This is the body of a 14 in snare drum, 127 mm deep, and 352.4 mm across once 0.55 mm of decorative sheet and glue is on it. A film is stretched over each end with 3,200 N in all. Radial fixings, as angle round the axis and height above mid-depth, are: 7 mm bosses reaching 5.5 mm in from the sheet's face, at 22.5° and every 45° on, ±25.4 mm; M3 screws at 305.7° and 324.3°, −19 mm; M4 screws at 126.7° and 143.3°, −29 mm, and at 126.7°, +25 mm; an M5 spindle at 0°, +20 mm; an 11.1 mm eyelet at 270°, 0 mm. A set of wires 70 mm wide lies across the lower film from 135° to 315° and must touch it right to its ends; 10,000 bodies are needed a year.

The body must stay round under the films' pull and give them a smooth edge. I laminate veneers in a round mould to 351.3 mm outside, with a 6.5 mm wall. That is deeper than the bosses reach, so a screw and washer inside clamp the wall and not the boss.

Each end is routed with a 3 mm round outside and a 2 mm bevel inside. The land between them is 1.5 mm wide, and 3,200 N over its 1,080 mm length is 2 MPa, which wood takes easily.

Two beds, 1.8 mm deep, are cut in the lower edge at 135° and 315° so that the film dips under the wires' ends. Each has about 46 mm of flat and runs out gently to about 132 mm, and round and bevel follow it.

The holes are drilled radially in a jig with clearance: 7.5 mm for bosses, 3.4, 4.5 and 5.3 mm for screws and spindle, 11.5 mm for the eyelet.

The part in CadQuery (millimetres):

```python
"""Shell."""

import math
import cadquery as cq

DRUM_R, DEPTH = 176.2, 127
EDGE = DEPTH / 2
WRAP_T, GLUE, WALL = 0.5, 0.05, 6.5
SHELL_R = DRUM_R - WRAP_T - GLUE
INNER_R = SHELL_R - WALL
EDGE_ROUND, EDGE_BEVEL = 3, 2  # bearing edge
BED_DEPTH, BED_FLAT, BED_WIDTH, BED_BLEND = 1.8, 51, 127, 100  # snare beds
LUG_ANGLES = [22.5 + 45 * i for i in range(8)]
MUFFLER_AT, BUTT_AT, STRAINER_AT = 0, -45, 135
VENT_AT = -90
VENT_HOLE = 11.5
BOSS_Y = 25.4
BOSS_HOLE = 7.5
BUTT_Y = -19
BUTT_SCREW = 28.6
PIVOT_Y = -3
FRAME_TOP = 34
FOOT_Y = -26
FRAME_SCREW = 25.5
STAY_W = 12  # the upper M4 screw lies half of this below FRAME_TOP
FEET = [(FRAME_SCREW, FOOT_Y), (-FRAME_SCREW, FOOT_Y), (-FRAME_SCREW, FRAME_TOP - STAY_W / 2)]
MUFFLER_Y = 20


def station(angle, x=0, y=0):
    """A fitting's plane on the wrap, y up the drum; x moves it round to a screw that far aside."""
    a = math.radians(angle) + math.asin(x / DRUM_R)
    c, s = math.cos(a), math.sin(a)
    return cq.Plane(origin=(DRUM_R * c, DRUM_R * s, y), xDir=(-s, c, 0), normal=(c, s, 0))


SHELL_HOLES = [
    *[(station(a, y=s * BOSS_Y), BOSS_HOLE) for a in LUG_ANGLES for s in (1, -1)],
    *[(station(BUTT_AT, s * BUTT_SCREW, BUTT_Y), 3.4) for s in (1, -1)],
    *[(station(STRAINER_AT, x, PIVOT_Y + y), 4.5) for x, y in FEET],
    (station(MUFFLER_AT, y=MUFFLER_Y), 5.3),
    (station(VENT_AT), VENT_HOLE),
]


def both_sides(half):
    """Corners on the +x side, followed by their mirror images."""
    return half + [(-x, y) for x, y in reversed(half)]


def rims(shell, radius):
    """The edges round both ends of the shell's inner or outer face."""

    def on_rim(edge):
        p = edge.positionAt(0.5)
        return abs(p.z) > DEPTH / 4 and abs(math.hypot(p.x, p.y) - radius) < 0.01

    return shell.edges().filter(on_rim)


shell = cq.Workplane("XY").circle(SHELL_R).circle(INNER_R).extrude(EDGE, both=True)

# both snare beds
corners = both_sides([(BED_WIDTH, -DEPTH), (BED_WIDTH, -EDGE), (BED_WIDTH / 2, -EDGE), (BED_FLAT / 2, BED_DEPTH - EDGE)])
bed = cq.Sketch().polygon(corners + corners[:1]).vertices("not(<X or >X)").fillet(BED_BLEND)
shell = shell.cut(cq.Workplane(station(BUTT_AT)).placeSketch(bed).extrude(-2 * DRUM_R))

shell = rims(shell, SHELL_R).fillet(EDGE_ROUND)  # round and bevel run on through the beds
shell = rims(shell, INNER_R).chamfer(EDGE_BEVEL)

for place, d in SHELL_HOLES:
    shell = shell.cut(cq.Workplane(place).circle(d / 2).extrude(WALL + 2, both=True))

result = shell
```
